Three cable bundles run from a controller board: two to a lift that moves 40 mm up and down, one to fixed sensors beside it. They need a fixed anchor beside the board, so that the movement never pulls on its sockets.

- Sizes are from the case's centre line, its front frame and the top of its 2 mm steel base pan.
- The board's edge is 40 mm left of the centre line. The bundles leave it 140, 182 and 218 mm from the front frame and are to be tied 62 mm above the pan.
- The lift's carriage comes down to 93 mm above the pan and reaches 14 mm left of the centre line.
- Each bundle may pull sideways with 10 N.
- The pan can be drilled, and its underside is open to a screwdriver.
- 500 a year, inside a dry case.

An L-shaped sheet is enough. The upright stands 6 mm from the board's edge and is 68 mm high, so its top stays 25 mm lower than the lowered carriage. It is 102 mm long and so reaches 12 mm past the outer bundles.

Each bundle has two 4 mm holes, 8 mm apart, through which a cable tie passes and closes round it. With all three pulling, the bending stress at the foot is 30 x 62 / 38 = 49 MPa in 1.5 mm steel, so no rib is needed.

The 24 mm foot points away from the board. Two 5.4 mm holes in it take M4 clinch nuts, and the screws come up through the pan, where there is room for the tool. I laser cut and fold it from galvanised sheet, which needs no finish in a dry case.

The two bundles to the lift bend over the upright's top edge at every stroke, 6 mm above their ties, and a bare edge can cut through their insulation. So I cover all 102 mm of it with a push-on nylon edging. This reaches no more than 4 mm down, so that the tie holes stay open, and stands no more than 2 mm above the sheet, which leaves 23 mm below the lowered carriage.

The model, in FreeCAD:

```python
"""Cable bracket, in its place in the case; z = 0 is the ground under the case's 20 mm feet, 22 mm below the top of the pan."""

import FreeCAD as App
import Part
from FreeCAD import Vector

SHEET, PAN, FOOT = 1.5, 2, 20
FLOOR = FOOT + PAN
RISER_X, RISER_Z, RISER_TIES = -34, 84, (140, 182, 218)
RISER_HOLES = [(RISER_X + 16, y) for y in RISER_TIES[::2]]
CLINCH = {3: (4.2, 6.3, 1.5), 4: (5.4, 7.9, 2), 6: (8.7, 11, 4)}  # shank, body, height


def fillet_bend(shape, x, z, r):
    """Round the edge along y that passes through x, z."""
    edges = [e for e in shape.Edges if abs(e.CenterOfMass.x - x) < 1e-4 and abs(e.CenterOfMass.z - z) < 1e-4]
    return shape.makeFillet(r, edges)


def pins(points, direction, d, depth):
    """Cutters for holes that go from points along direction."""
    return [Part.makeCylinder(d / 2, depth, p, direction) for p in points]


x, z = RISER_X + SHEET, FLOOR + SHEET
start, end = RISER_TIES[0] - 12, RISER_TIES[-1] + 12
profile = Part.makePolygon([
    Vector(RISER_X, start, FLOOR),
    Vector(RISER_X + 24, start, FLOOR),
    Vector(RISER_X + 24, start, z),
    Vector(x, start, z),
    Vector(x, start, RISER_Z + 6),  # the top edge takes a push-on nylon edging, at most 4 mm down
    Vector(RISER_X, start, RISER_Z + 6),
    Vector(RISER_X, start, FLOOR),
])
bracket = Part.Face(profile).extrude(Vector(0, end - start, 0))
bracket = fillet_bend(bracket, x, z, SHEET)
bracket = fillet_bend(bracket, RISER_X, FLOOR, 2 * SHEET)

holes = pins([Vector(px, py, z) for px, py in RISER_HOLES], Vector(0, 0, -1), CLINCH[4][0], SHEET)
holes += pins([Vector(x, y + side, RISER_Z) for y in RISER_TIES for side in (-4, 4)], Vector(-1, 0, 0), 4, SHEET)
bracket = bracket.cut(holes)

result = bracket
Part.show(result)
```
